- Pressure tube of a hydraulic cylinder that raises and lowers one leg of a walking machine. The piston stands still and this piece travels.
- Datum: the tube's lower end face, which seats on the floor of a head's socket. A cap with the same socket closes the upper end.
- Each socket, from its floor: a bore of 86 mm, 8 mm deep, with an O-ring groove from 1 to 5 mm; a relief groove to 11.15 mm; then an M90 x 1.5 internal thread to 24 mm.
- Piston: 40 mm long, for an 80 mm bore, with a seal that stands out to 80.8 mm when free. It meets the socket floors after a stroke of 185 mm.
- Pressure: 160 bar in work, 175 bar when the relief opens.
- Outdoors, mud, constant small movements.
- Six a year.

Stroke and piston add up to the length: 185 + 40 = 225 mm between the socket floors. I start from drawn S355 tube, thread both ends and hone the bore to 80 mm for the seal.

The outside stays at 90 mm between the threads, so the wall is 5 mm and 175 bar gives 17.5 x 40 / 5 = 140 MPa. The weakest place is the plain nose ahead of each thread. It is turned to 85.9 mm to enter the 86 mm bore and seal on the O-ring, which leaves 2.95 mm of wall. Even without support from the socket it would see 237 MPa, below the yield of 355.

The nose is chamfered so that it doesn't cut the O-ring. Inside, each end opens to 81.6 mm over 3 mm, wider than the free seal, which is squeezed in gradually. The wall is thinner there, but ahead of the O-ring the oil presses on both sides of it. Both ends are alike, so the tube can't be fitted the wrong way round.

The part in build123d (millimetres):

```python
"""Lift barrel."""

from typing import NamedTuple
from build123d import *

class Round(NamedTuple):
    """A turned piece about Z. Profiles are (diameter, z) from the bottom up; grooves are (diameter, from, to)."""
    outside: tuple
    inside: tuple = ()
    grooves: tuple = ()
    grooves_in: tuple = ()
    bores: tuple = ()


LIFT_STROKE = 185
LIFT_BORE = 80
LIFT_OD = 90
NOSE_STEP = 4
LEAD_IN_STEP = 1.6
NOSE_L = 8
RELIEF_W = 3.15
LEAD_IN_L = 3
LIFT_PISTON_L = 40
LIFT_BARREL_L = LIFT_STROKE + LIFT_PISTON_L


def barrel(od, bore, length):
    nose, end = od - NOSE_STEP - 0.1, NOSE_L + RELIEF_W
    half = ((nose - 1.5, 0), (nose, 1), (nose, end - 1), (od - 2, end - 1), (od, end))
    return Round((*half, *((d, length - z) for d, z in reversed(half))),
                 ((bore + LEAD_IN_STEP, 0), (bore, LEAD_IN_L), (bore, length - LEAD_IN_L), (bore + LEAD_IN_STEP, length)))


LIFT_BARREL = barrel(LIFT_OD, LIFT_BORE, LIFT_BARREL_L)


def drill(bores):
    """Sinks the holes into the part that is being built; a twist drill leaves its point."""
    for b in bores:
        steps = [(b.tap / 2, -1), (b.tap / 2, b.thread), (b.d / 2, b.thread)] if b.tap else [(b.d / 2, -1)]
        if b.sink:
            steps = [(b.sink / 2 + 1, -1), (b.d / 2, (b.sink - b.d) / 2)]
        tip = b.depth + (0 if b.flat else 0.3 * b.d)
        plane = Plane(origin=b.at, z_dir=b.along)
        with BuildSketch(Plane(origin=b.at, x_dir=plane.x_dir, z_dir=-plane.y_dir)) as half:
            Polygon((0, -1), *steps, (b.d / 2, b.depth), (0, tip), align=None)
        revolve(half.sketch, Axis(b.at, b.along), mode=Mode.SUBTRACT)


def half_section(outside, inside=(), grooves=(), grooves_in=()):
    """The section of a round piece, beside the Z axis."""
    with BuildSketch(Plane.XZ) as sketch:
        for profile, mode in ((outside, Mode.ADD), (inside, Mode.SUBTRACT)):
            if profile:
                Polygon(*dict.fromkeys([(0, profile[0][1]), *((d / 2, z) for d, z in profile), (0, profile[-1][1])]), align=None, mode=mode)
        for bands, width in ((grooves, 100), (grooves_in, None)):
            for d, z0, z1 in bands:
                with Locations((d / 2 if width else 0, z0)):
                    Rectangle(width or d / 2, z1 - z0, align=Align.MIN, mode=Mode.SUBTRACT)
    return sketch.sketch


piece = LIFT_BARREL

with BuildPart() as part:
    revolve(half_section(*piece[:4]), Axis.Z)
    drill(piece.bores)

result = part.part
```
